Fingers must be kept out of a robot's drive chain. This part covers the upper run and half of each sprocket; another covers the lower run. One is needed, and it must come off with wheel and chain in place.

Datum: the wheel's axle, on the face of the plate that carries everything.
- The motor's shaft is 180 mm away and can be moved 1 mm nearer or 5 mm farther to tension the chain.
- The chain's centre plane is 12 mm from the plate. On the sprockets its outer edge runs at a radius of 25.3 mm.
- Sprocket hubs of 28 mm diameter stick out toward the wheel: the motor's ends 17.2 mm from the plate, and its end screw, with a head of 7.6 mm, at 20.4 mm; the axle's runs on to the wheel.
- The tyre's flank is 27 mm from the plate; its radius is 125 mm.
- Two 4.2 mm tapping screws come through the plate at 5 and 60 mm along the line to the motor, 36 mm above it, and stand 10 mm out of the plate.
- Other screws have their heads on this face of the plate. One of the axle bearing's, 26.5 mm from the axle, lies under the guard's end wall and is 3.3 mm high. The motor's are 5.6 mm high, move with it and reach 30 mm from its shaft.

A single light cover with no load on it is best printed, and PETG is tough enough for knocks. It lies on its outer face on the printer, so the open side points up and needs no support.

It is half of a long shell with 2 mm lid and walls. Inside, its ends have a radius of 31 mm, which leaves 5.7 mm round the chain and 1 mm round the motor's screws at the motor's outermost place. Round the axle the shell is 3 mm shorter, leaving 2.7 mm; the chain can't sag there. A half-hole of 16 mm radius clears the axle's hub, so the guard slides on from above.

The same half-hole at the motor's outermost place would let a fingertip in: with the shaft at 180 mm it would leave a crescent up to 7 mm wide beside the hub, with the chain behind it, and the tyre doesn't reach far enough to cover it. So the lid passes over the motor's hub, 3.8 mm clear, and its half-hole there has a radius of only 8 mm, centred 182 mm from the axle, in the middle of the shaft's travel. It clears the end screw's head by 1.2 mm, and only the hub's face lies behind it wherever the motor stands. The lower cover's designer is asked for the same half-hole of 8 mm radius at 182 mm; with one of 16 mm, the lower half of the crescent would stay open.

Two bosses of 9.6 mm reach the plate at a height of 23 mm, 4 mm clear of the tyre. Each has a 3.3 mm pilot, 12 mm deep, for its screw. The walls stop 4 mm short of the plate, a slit too narrow for a finger, and pass 0.7 mm over the bearing's screw.

The model, in CadQuery:

```python
"""Upper far guard: x runs from the motor's outermost place to the axle at 185, z from the lid's outer face to the plate at 23."""

import cadquery as cq

PILOT = {2.9: 2.2, 4.2: 3.3}  # for tapping screws
CHAIN_PITCH = 8
FAR_DRIVE = (22.5, 22.2, 4)
SLACKEN, TAKE_UP = 1, 5  # the motor slides so far toward the axle and away from it
GUARD_R, GUARD_WALL, GUARD_H, GUARD_GAP, GUARD_HUB, GUARD_BOSS = 31, 2, 23, 4, 16, 5
GUARD_TRIM = 3  # the far guard is so much shorter round the axle, where the chain cannot sag
GUARD_SCREW = 8  # radius of the half-hole round the motor's end screw; only the hub's face lies behind it
FAR_BOSSES = (5, 60)


def guard_span(drive):
    return drive[0] * CHAIN_PITCH + TAKE_UP


def from_motor(drive, bosses):
    return [guard_span(drive) - s for s in bosses]


drive = FAR_DRIVE
bosses = from_motor(FAR_DRIVE, FAR_BOSSES)
trims = (0, GUARD_TRIM)

span, outside = guard_span(drive), GUARD_R + GUARD_WALL
first, last, seats = trims[0], span - trims[1], [(s, GUARD_R + GUARD_BOSS) for s in bosses]
middle = ((first + last) / 2, 0)

cavity = (
    cq.Workplane("XY", origin=(0, 0, GUARD_WALL))
    .pushPoints([middle])
    .slot2D(last - first + 2 * GUARD_R, 2 * GUARD_R)
    .extrude(GUARD_H)
)
upper_half = cq.Workplane("XY", origin=(0, 0.2, 0)).box(
    3 * span, 2 * outside, GUARD_H, centered=(True, False, False)
)
screw_holes = (
    cq.Workplane("XY", origin=(0, 0, GUARD_H))
    .pushPoints(seats)
    .circle(PILOT[4.2] / 2)
    .extrude(-12)
)

result = (
    cq.Workplane("XY")
    .pushPoints([middle])
    .slot2D(last - first + 2 * outside, 2 * outside)
    .extrude(GUARD_H - GUARD_GAP)
    .pushPoints([(span, 0)])
    .circle(GUARD_HUB)
    .cutBlind(GUARD_H)
    .pushPoints([((SLACKEN + TAKE_UP) / 2, 0)])
    .circle(GUARD_SCREW)
    .cutBlind(GUARD_H)
    .cut(cavity)
    .intersect(upper_half)
    .union(cq.Workplane("XY").pushPoints(seats).circle(GUARD_BOSS - 0.2).extrude(GUARD_H))
    .cut(screw_holes)
)
```
